The removable battery of a toy robot needs three contact plates, so 300,000 a year. Each meets one spring-loaded pin with a round tip of 0.7 mm radius. The pin wipes upward onto the plate whenever the battery slides in.

Datum: the point where the pin rests.

- The pin comes through a slot in the plastic case, 3 mm wide, which ends 1.5 mm above the datum.
- Just below the plate, a ramp in the case presses the pin in until its tip is level with the plate's front.
- Two pegs on the case, 1.44 mm in diameter and 1 mm high, stand 3.8 mm above the datum and 1.8 mm to either side.
- A post about 2 mm in diameter backs the plate behind the datum.
- A wire of up to 1.3 mm outside diameter is soldered to the back, 2.4 mm to one side.
- Room: 2.55 mm below the datum and 5.9 mm above. The three plates sit 9 mm apart and must not touch.

Current is up to 6 A, indoors, for years of rebuilding.

Six amps, a wiping pin and a soldered wire call for a copper alloy that resists wear. I use phosphor bronze strip, 0.3 mm thick, nickel plated against tarnish. From wire to pin is 2.4 mm, about 0.2 mΩ, so 6 A makes under 10 mW.

The plate is 7 x 8 mm. It overlaps the 3 mm slot by 2 mm on each side, so it lies flat on the case while the post takes the pin's push, and leaves 2 mm to the next plate. The width also leaves a solder land beside the backing post.

Two 1.4 mm holes press onto the 1.44 mm pegs. They sit at the upper end, clear of the slot, with 1 mm of metal to the nearest edges, over three times the thickness. The plate is flat, so a compound die pierces and blanks it in one stroke, with holes and outline true to each other. The pin crosses the lower edge, and the plate can be fitted either way round, so the blanks are tumbled free of burrs before plating. The corners have 0.6 mm radii.

CAD program (build123d, mm):

```python
"""Electrode. Its front, z = 0, lies on the case and meets the pin; y points up. The brief's datum is at x = 0, y = -1.5."""

from build123d import *

DRAFT = 0.6
ELECTRODE_W = 7
ELECTRODE_L = 8
ELECTRODE_R = 0.6
ELECTRODE_T = 0.3
ELECTRODE_HOLES, ELECTRODE_HOLE_D = [(-1.8, 2.3), (1.8, 2.3)], 1.4


def on(axis, level=0):
    """The plane across an axis; sketches on it use the other two coordinates in the order x, y, z."""
    return {"x": Plane.YZ.offset(level), "y": Plane.XZ.offset(-level), "z": Plane.XY.offset(level)}[axis]


def span(width, middle=0):
    return middle - width / 2, middle + width / 2


def outline(plane, corners, r=0):
    """A polygon; a corner's third number is its own radius."""
    with BuildSketch(plane) as sketch:
        Polygon(*[c[:2] for c in corners], align=None)
        for u, v, radius, *_ in [(*c, r) for c in corners]:
            if radius:
                fillet(sketch.vertices().sort_by_distance((u, v, 0))[0], radius)
    return sketch.sketch


def rect(plane, u, v, r=0):
    return outline(plane, [(min(u), min(v)), (max(u), min(v)), (max(u), max(v)), (min(u), max(v))], r)


def discs(plane, d, *centres):
    with BuildSketch(plane) as sketch:
        with Locations(*(centres or [(0, 0)])):
            Circle(d / 2)
    return sketch.sketch


def pad(sketch, *levels, draft=DRAFT, mode=Mode.ADD):
    """Extrudes a sketch to each level, narrowing by the draft."""
    solids = []
    for face in sketch.faces():
        axis = Vector(*(abs(round(v)) for v in face.normal_at()))
        for level in levels:
            way = axis * (level - face.center().dot(axis))
            solid = Solid.extrude(face, way)
            if draft:
                sides = [f for f in solid.faces() if abs(f.normal_at().dot(axis)) < 0.5]
                solid = solid.draft(sides, Plane(face.center(), z_dir=way), draft)
            solids.append(solid)
    add(solids, mode=mode)


def pocket(sketch, *levels, draft=DRAFT):
    pad(sketch, *levels, draft=draft, mode=Mode.SUBTRACT)


def hole(sketch, level):
    pocket(sketch, level, draft=0)


with BuildPart() as plate:
    pad(rect(on("z"), span(ELECTRODE_W), span(ELECTRODE_L), ELECTRODE_R), ELECTRODE_T, draft=0)
    hole(discs(on("z"), ELECTRODE_HOLE_D, *ELECTRODE_HOLES), ELECTRODE_T)

result = plate.part
```
